This part carries a 180 g blower and turns its air, about 31 m³/h, into the side of a round basin full of disinfectant mist. Take the basin's axis and the underside of the plate above as datum, with x through the air inlet: the inlet is a 50 mm hole at y = 0, z = −42, in a wall from x = 92 to 112.5, its mouth opened to 58 mm; the blower's back lies at x = 126, its M4 screw holes at y = 108, z = −17 and y = 39, z = −95, and it blows toward −y out of a mouth at y = 25, open from x = 127.5 to 157.5 and z = −63.5 to −7.5. The plate offers countersunk M4 holes at x, y = 128, −16 and 150, 15, the robot's shell leaves a radius of 185 mm, and 200 a year are wanted.

An elbow, a mounting plate and a round sealed spigot in one piece would need a mould with several slides. For 200 a year it is printed in PA12 powder, which needs no tool and no supports.

The passage continues the blower's mouth at its full 30 x 56 mm, so there is no step. It turns through a rounded outer corner into a 43 mm bore, where the air reaches 0.0086 / 0.00145 = 5.9 m/s.

The spigot is 49.6 mm across and ends flush with the basin's inside at x = 92. Its O-ring lies at x = 101, on the straight part of the hole, squeezed by 20%.

An 8 mm back plate holds two threaded inserts for the blower. Two 12 mm bosses hang the duct from the plate above. They reach 2.5 mm into the passage, which leaves 2 mm of nylon under each insert's hole and keeps it airtight.

CAD program (build123d, mm):

```python
"""Air duct. An elbow from the blower's mouth into the basin's wall, with a back plate that carries the blower.

Here z counts from the floor under the robot: the underside of the plate above, the brief's z = 0, is z = 480. x and y are the brief's."""

import math
from build123d import *

TANK_PLATE_Z = 480
INLET_Z = 438
INLET_D = 50
INLET_RING = (46, 2.5)
FAN_X = 126
FAN_Y = 72
FAN_Z = 420
FAN_T = 33
FAN_WALL = 1.5
FAN_MOUTH, FAN_MOUTH_XS = 47, (-54, 5)  # the blower's x points down
FAN_EARS = [(-43, 36), (35, -33)]
FAN_EAR_D = 11
DUCT_BACK_T, DUCT_WALL, DUCT_TO_Y, DUCT_BEND, DUCT_NOSE_X, DUCT_RING_X, DUCT_BORE = 8, 2.5, -28, 20, 92, 101, 43
DUCT_SCREWS, DUCT_BOSS, INSERT_D, INSERT_L = [(128, -16), (150, 15)], (12, 10), 5, 6
GROOVE_W = {2: 2.6, 2.5: 3.3, 3: 4}  # O-ring grooves by cord
UP = (Align.CENTER, Align.CENTER, Align.MIN)
DOWN = (Align.CENTER, Align.CENTER, Align.MAX)


def stretches(corners, close=True):
    """The straights (a, b) and arcs (a, middle, b) along corners."""
    spots, legs = [Vector(c[0], c[1]) for c in corners], []
    for k, here in enumerate(spots):
        size = corners[k][2] if len(corners[k]) > 2 and (close or 0 < k < len(spots) - 1) else 0
        if not size:
            legs.append((here,))
            continue
        back, on = (spots[k - 1] - here).normalized(), (spots[(k + 1) % len(spots)] - here).normalized()
        half = math.acos(back.dot(on)) / 2
        if size < 0:
            legs.append((here - back * size, here - on * size))
        else:
            middle = here + (back + on).normalized() * (size / math.sin(half) - size)
            legs.append((here + back * size / math.tan(half), middle, here + on * size / math.tan(half)))
    out = []
    for leg, following in zip(legs, legs[1:] + [legs[0] if close else None]):
        if len(leg) > 1:
            out.append(leg)
        if following and (following[0] - leg[-1]).length > 1e-6:
            out.append((leg[-1], following[0]))
    return out


def section(corners, plane=Plane.XZ):
    """The closed sketch through corners."""
    with BuildSketch(plane) as sketch:
        with BuildLine():
            for leg in stretches(corners):
                Line(*leg) if len(leg) == 2 else ThreePointArc(*leg)
        make_face()
    return sketch.sketch


def groove(ring, z, inside=False):
    """The section of an O-ring's groove at height z, in a shaft or in a bore."""
    bore, cord = ring
    r, half = bore / 2 + cord * inside, GROOVE_W[cord] / 2
    out = r - cord if inside else r + cord
    return section([(r, z - half), (out, z - half), (out, z + half), (r, z + half)])


FAN = Pos(FAN_X, FAN_Y, FAN_Z) * Rot(0, 90, 0)

back_x, mouth_y = FAN_X - DUCT_BACK_T, FAN_Y - FAN_MOUTH
top, bottom = (FAN_Z - x for x in FAN_MOUTH_XS)
with BuildPart() as duct:
    elbow = [(back_x, mouth_y), (FAN_X + FAN_T + 1, mouth_y), (FAN_X + FAN_T + 1, DUCT_TO_Y, DUCT_BEND), (back_x, DUCT_TO_Y)]
    extrude(section(elbow, Plane.XY.offset(INLET_Z - INLET_D / 2 - 1)), amount=top - INLET_Z + INLET_D / 2 + 2, dir=(0, 0, 1))
    with BuildSketch(Plane(FAN)):
        with Locations(*FAN_EARS, (-30, -FAN_MOUTH), (-8, -FAN_MOUTH)):
            Circle(FAN_EAR_D / 2 + 1)
        make_hull()
    extrude(amount=-DUCT_BACK_T)
    with Locations(Pos(DUCT_NOSE_X, 0, INLET_Z) * Rot(0, 90, 0)):
        with BuildPart(mode=Mode.PRIVATE) as spigot:
            revolve(section([(0, 0), (INLET_D / 2 - 0.2, 0, -1), (INLET_D / 2 - 0.2, back_x - DUCT_NOSE_X), (0, back_x - DUCT_NOSE_X)]), Axis.Z)
            revolve(groove(INLET_RING, DUCT_RING_X - DUCT_NOSE_X), Axis.Z, mode=Mode.SUBTRACT)
        add(spigot.part)
    near, far = FAN_X + FAN_WALL, FAN_X + FAN_T - FAN_WALL
    passage = [(near, mouth_y), (far, mouth_y), (far, DUCT_TO_Y + DUCT_WALL, DUCT_BEND - DUCT_WALL), (near, DUCT_TO_Y + DUCT_WALL)]
    extrude(section(passage, Plane.XY.offset(bottom + FAN_WALL)), amount=top - bottom - 2 * FAN_WALL, dir=(0, 0, 1), mode=Mode.SUBTRACT)
    with Locations(Pos(DUCT_NOSE_X, 0, INLET_Z) * Rot(0, 90, 0)):
        Cylinder(DUCT_BORE / 2, near + 1 - DUCT_NOSE_X, align=UP, mode=Mode.SUBTRACT)
    with Locations(*[FAN * Pos(x, y) for x, y in FAN_EARS]):  # for M4 inserts
        Cylinder(INSERT_D / 2, DUCT_BACK_T, align=DOWN, mode=Mode.SUBTRACT)
    with Locations(*[(x, y, TANK_PLATE_Z) for x, y in DUCT_SCREWS]):  # hangers
        Cylinder(DUCT_BOSS[0] / 2, DUCT_BOSS[1], align=DOWN)
        Cylinder(INSERT_D / 2, INSERT_L + 2, align=DOWN, mode=Mode.SUBTRACT)

result = duct.part
```
